While the key is in a steering lock, this part keeps the steering bolt withdrawn by standing in front of a post on the bolt's carrier. It rides in a slider with a pocket 3 mm wide and 9 mm long, passes out through a 2.2 mm slot in the pocket's end wall, and runs on through a 2.3 mm hole in the housing; a spring of 2.7 mm outside diameter pushes it outward with at least 4.1 N and needs 8 mm of the pocket. Measured from the inside of that end wall, the post's front edge is 13.4 mm away with the slider back and 11.3 mm with it forward, and the held face slopes 16° to the direction of travel over the first 2.2 mm. The carrier pushes sideways with 14 N; all is greased, and the yearly need is 50,000.

This is a headed pin: 2 mm across, with a head 2.8 mm wide and 1 mm thick that the spring pushes against the pocket's end wall.

The shank is 13.3 mm long. With the slider forward it stands 2 mm past the post's edge, within the sloping face. With the slider back it ends 0.1 mm short of that edge, so the post can pass.

The last 0.8 mm is a cone of 16°, so it lies along the post's face and doesn't dig in with a corner. On that slope the carrier pushes the pin back with 14 x tan 16° = 4.0 N. The spring's 4.1 N just holds it, with friction to help, and the same push frees the pin once the slider goes back.

Plain steps suit cold heading in one blow. The material is 16MnCr5, case-hardened to 58 HRC because the tip rubs on the post at every use, and blackened.

The part in OpenSCAD (millimetres):

```openscad
// Catch pin.

$fn = 96;

release = 16;
catch_d = 2;
catch_length = 13.3;
catch_cone = 0.8;
catch_head_d = 2.8;
catch_head_t = 1;

catch_profile = [
    [0, -catch_head_t],
    [catch_head_d / 2, -catch_head_t],
    [catch_head_d / 2, 0],
    [catch_d / 2, 0],
    [catch_d / 2, catch_length - catch_cone],
    [catch_d / 2 - catch_cone * tan(release), catch_length],  // the cone lies along the carrier's face
    [0, catch_length]
];

rotate_extrude()
    polygon(catch_profile);
```
